Carrier between a survey camera and the four rubber isolators it hangs from, under a helicopter. All positions are from the camera's centre, x lengthwise.

- Isolators above: M6 studs at x = ±125, y = ±62, 25 mm across.
- Camera below: top face 150 x 140 mm, four M6 threads at x = ±55, y = ±50. Screws go in from above.
- The camera's lead, 4 mm thick, comes straight down at x = −60, y = 0.
- Payload: 35 kg at most, though the first camera weighs 4. Hard landings of 3 g must not bend the carrier for good.
- 20 mm of height is free above it, but only 14 under two screw heads, 10 mm across, at x = 70, y = ±65. The cover round it leaves at least 10 mm at each edge.
- One per machine, 20 a year.

At 3 g the payload pulls with 1,030 N, half at each end. The isolators stand 70 mm outside the camera's screws, so the plate bends with 515 × 70 = 36,000 Nmm. It is weakest across the screw holes, where 67 mm of width is left: at 3.04 mm thick, 103 mm³ and 350 MPa. 6061 would stay bent. 7075-T6 yields at about 500 MPa, so the plate can remain flat and thin, and laser cutting makes it in one step.

It measures 274 x 148 mm, 12 mm beyond the isolators' studs on every side. Two windows of 96 x 68 mm take out metal that carries little. They leave two rails, 40 mm wide, in line with screws and isolators, and a 16 mm rib between. The lead drops through one of the windows. All eight holes are 6.6 mm, for M6 with play.

CAD program (FreeCAD, mm):

```python
"""Camera cradle."""

import FreeCAD as App
import Part
from FreeCAD import Vector

DECK = 3.04
CLEAR = {3: 3.4, 4: 4.5, 5: 5.5, 6: 6.6, 8: 9, 10: 11}
CAMERA_X, CAMERA_MOUNT, CAMERA_SCREWS = -35, (125, 62), (55, 50)
CAMERA_BUFFERS = [(CAMERA_X + s * CAMERA_MOUNT[0], t * CAMERA_MOUNT[1]) for s in (1, -1) for t in (1, -1)]
CAMERA_BOLTS = [(s * CAMERA_SCREWS[0], t * CAMERA_SCREWS[1]) for s in (1, -1) for t in (1, -1)]


def rounded_plate(x, length, width, radius):
    """A plate of the deck's thickness, centred on (x, 0), with rounded corners."""
    plate = Part.makeBox(length, width, DECK, Vector(x - length / 2, -width / 2, 0))
    corners = [e for e in plate.Edges if abs(e.BoundBox.ZLength - DECK) < 0.01]
    return plate.makeFillet(radius, corners)


cradle = rounded_plate(0, 2 * CAMERA_MOUNT[0] + 24, 2 * CAMERA_MOUNT[1] + 24, 12)
cutters = [rounded_plate(x, 96, 68, 12) for x in (-56, 56)]
for x, y in CAMERA_BOLTS + [(x - CAMERA_X, y) for x, y in CAMERA_BUFFERS]:
    cutters.append(Part.makeCylinder(CLEAR[6] / 2, DECK, Vector(x, y, 0)))

result = cradle.cut(cutters)
Part.show(result)
```
